- Job: closes the front of the housing in which a robot's gripper rolls, and holds the front bearing.
- Datum: the housing's front face (z = 0, forward) and the roll axis.
- Housing face: x ±35, y -35 to 70; M4 threads at (±29,-29) and (±29,64).
- Bearing 45 × 58 × 7, from z = 0 to 7. Its inner ring turns with a 45 mm shaft that runs through to z = 11.
- The gripper turns directly ahead, from z = 11.
- Load: 10 kg held 245 mm ahead of this bearing. The rear bearing is 19 mm behind it.
- Weight counts at this end of the arm. Used outdoors; 60 needed a year.

The load sits far ahead of two close bearings, so the front one sees 98 N × 264 / 19 = 1.4 kN. The seat needs solid metal round it, and I mill the cover from 6061 plate: first the inside, then the face and counterbores.

At 10 mm thick it leaves 1 mm to the turning gripper. The screw heads must therefore disappear, in counterbores 4.5 mm deep. The seat is 7 mm deep, and a relief of 53 mm diameter behind it keeps the inner ring from rubbing. The last 2 mm closes to 45.5 mm, a gap of 0.25 mm round the shaft.

There is no spigot. The cover finds its place on the bearing before its four screws are tightened. With 4 kN in each, friction at 0.15 holds 2.4 kN. A blind pocket of 34 mm diameter in the upper half saves 20 g.

The model, in FreeCAD:

```python
"""Roll front cover. Here z counts from the wrist's axis, so that the housing's front face lies at z = 172."""

import FreeCAD as App
import Part
from FreeCAD import Vector

FORK = 35
ROLL_BOX = (74, 172)
ROLL_FACE = 182
ROLL_Y = (-35, 70)
ROLL_TEETH = (56, 36)
ROLL_D = 45
ROLL_CENTRES = sum(ROLL_TEETH) / 2
FRONT_SCREWS = [(x, y) for x in (-29, 29) for y in (-29, 64)]
CLEAR = {3: 3.4, 4: 4.5, 5: 5.5, 6: 6.6, 8: 9, 10: 11}  # ISO 273
BEARINGS = {"6001": (12, 28, 8), "6903": (17, 30, 7), "6008": (40, 68, 15), "6806": (30, 42, 7), "6809": (45, 58, 7), "6810": (50, 65, 7),
            "6803": (17, 26, 5), "7000": (10, 26, 8), "7001": (12, 28, 8), "7002": (15, 32, 9), "7003": (17, 35, 10), "RB6013": (60, 90, 13)}
TIGHT = 0.006
Z = Vector(0, 0, 1)


def disc(d, height, x=0, y=0, z=0):
    return Part.makeCylinder(d / 2, height, Vector(x, y, z))


def bore(z, d, depth, lead=0.5):
    """A bored seat with its lead-in."""
    section = [(0, 0), (d / 2 + lead, 0), (d / 2, lead), (d / 2, depth), (0, depth), (0, 0)]
    profile = Part.makePolygon([Vector(r, 0, z + h) for r, h in section])
    return Part.Face(profile).revolve(Vector(0, 0, 0), Z, 360)


start, (_, seat, width) = ROLL_BOX[1], BEARINGS["6809"]
part = Part.makeBox(2 * FORK, ROLL_Y[1] - ROLL_Y[0], ROLL_FACE - start, Vector(-FORK, ROLL_Y[0], start))
part = part.makeFillet(2, [e for e in part.Edges if e.BoundBox.ZLength > 1])

part = part.cut(disc(seat - 5, width + 1, z=start))
part = part.cut(disc(ROLL_D + 0.5, ROLL_FACE - start, z=start))
part = part.cut(disc(34, width + 1, 0, ROLL_CENTRES + 3, start))
part = part.cut(bore(start, seat - 2 * TIGHT, width))
for x, y in FRONT_SCREWS:
    part = part.cut(disc(8, 4.5, x, y, ROLL_FACE - 4.5))
    part = part.cut(disc(CLEAR[4], ROLL_FACE - start - 4.5, x, y, start))

result = part.removeSplitter()
Part.show(result)
```
